Please design the head that joins a saddle clamp to the seat post of a children's bike, 2,000 a year. Datum: the post's top end, on its axis.

The post is 27.15 mm outside and bored 23 mm for 37 mm down; it is anodised aluminium, already at full strength. Above sits a cradle with a round underside, 16 mm in radius, its centre 26 mm above the datum and its axis across the bicycle. It rocks to tilt the saddle. Two M5 screws with 10 mm ball heads, turned down to 9.5 mm across, pull it down; the balls' centres are 7 mm above the datum, 23 mm ahead and 23 mm behind. As the saddle tilts, the screws lean up to 6 degrees. They are put in and turned from below.

A rider well back on the saddle bends the joint with 58 N·m, and pulls the front screw, 23 mm from the cradle's axis, with about 2.5 kN. Outdoors, in all weathers.

Welding would soften a finished post, so the head has a spigot and is glued in. The spigot is 22.9 mm across and 35 mm long, with 0.05 mm a side for adhesive. Being solid, it sees about 49 MPa from the 58 N·m.

I mill head and spigot in one piece from 7075-T6 and anodise it black. The body is 27 mm wide, like the post, and 17 mm high. A trough of 16 mm radius across its top fits the cradle and leaves 10 mm of metal under the lowest point.

Two wings reach 31 mm fore and aft to take the screws. Each has a spherical seat for the ball, open below so that the screw can enter, and over 6 mm of metal above it. A screw pulling 2.5 kN presses on its seat, a ring from 7.5 to 9.5 mm across, with about 94 MPa; 7075-T6 yields at about 500 MPa. The hole above is 7.5 mm, which lets the 5 mm screw lean 7 degrees, one more than it needs.

CAD program (CadQuery, mm):

```python
"""Post head."""

import cadquery as cq

PLAY = 0.1
POST_TOP = 320
POST_BORE = 23
RAIL_AT = 346
CRADLE_R = 16
RAIL_BOLT_X = 23
HEAD_HALF = 13.5
SPIGOT_L = 35
RAIL_SCREW_AT = 7
HEAD_DIMPLE, HEAD_DIMPLE_AT = 6, 5
BALL_SEAT = 10
RAIL_SCREW_HOLE = 7.5

rail = RAIL_AT - POST_TOP
part = (
    cq.Workplane("XZ")
    .polyline([(-17, 0), (17, 0), (31, 9), (31, 17), (-31, 17), (-31, 9)])
    .close()
    .extrude(HEAD_HALF, both=True)
    .edges("|Y and (<X or >X)")
    .fillet(3)
)
cradle = cq.Workplane("XZ").center(0, rail).circle(CRADLE_R).extrude(HEAD_HALF + 1, both=True)
spigot = cq.Workplane("XY").circle((POST_BORE - PLAY) / 2).extrude(-SPIGOT_L)
part = part.cut(cradle).union(spigot)

# ball seats, in which the screws lean
seats = cq.Workplane("XY", origin=(0, 0, RAIL_SCREW_AT)).pushPoints([(-RAIL_BOLT_X, 0), (RAIL_BOLT_X, 0)])
part = (
    part.cut(seats.sphere(BALL_SEAT / 2))
    .cut(seats.circle(BALL_SEAT / 2).extrude(-10))
    .cut(seats.circle(RAIL_SCREW_HOLE / 2).extrude(12))
)

for s in (-1, 1):
    dimple = cq.Workplane("XZ", origin=(0, s * HEAD_HALF, HEAD_DIMPLE_AT)).circle(HEAD_DIMPLE / 2).extrude(s * 2)
    part = part.cut(dimple)

result = part
```
